Two 140 x 86 mm glass panes in an incubator's heated lid are held apart by this part while clear liquid silicone fills the whole gap between them, and it stays there for good at up to about 60 °C. From the panes' centre, copper strips 0.3 mm thick lie with their inner edges at x ±66.5, and a 1.2 mm thick thermistor and a 0.9 mm thermal cut-out sit on the upper pane at (-16, -27) and (-10, -27), with wires coming in from the front edge. Light passes through a 131 x 78 mm window, no air may be trapped, and 300 lids are made a year.

The poured silicone bonds to silicone and has nearly the same clarity, so a spacer of clear silicone sheet can reach into the window without showing as a dark frame. It is cut flat by laser, with no tooling.

The sheet is 1.5 mm thick, which keeps the lower pane 0.3 mm off the thermistor. The outline is 132 x 80 mm, so its ends stay 0.5 mm inside the copper strips. The opening is 123 x 71 mm and leaves a band 4.5 mm wide all round, broad enough to handle and to carry the pane while the silicone cures.

A closed ring would shut air in when the second pane is laid down. A 16 mm gate in the front side, from x -21 to -5, lets air and surplus silicone out. It lies in front of the thermistor and the cut-out, so their wires come in by the same way.

The model, in OpenSCAD:

```openscad
// Pane spacer. Open at the gate, so that it shuts no air in.

$fn = 96;

LID_W = 102;
SPACER_T = 1.5;
SPACER = [132, 80, 2];  // width, height, corner radius
SPACER_WINDOW = [123, 71, 7];
GATE_X = -13;  // middle of the gate, for the wires of the thermistor and the cut-out and for the poured silicone
GATE_W = 16;

module rounded_rectangle(size) {
    r = size[2];
    offset(r = r)
        square([size[0] - 2 * r, size[1] - 2 * r], center = true);
}

module spacer() {
    linear_extrude(height = SPACER_T)
        difference() {
            rounded_rectangle(SPACER);
            rounded_rectangle(SPACER_WINDOW);
            translate([GATE_X - GATE_W / 2, -LID_W])
                square([GATE_W, LID_W]);
        }
}

spacer();
```
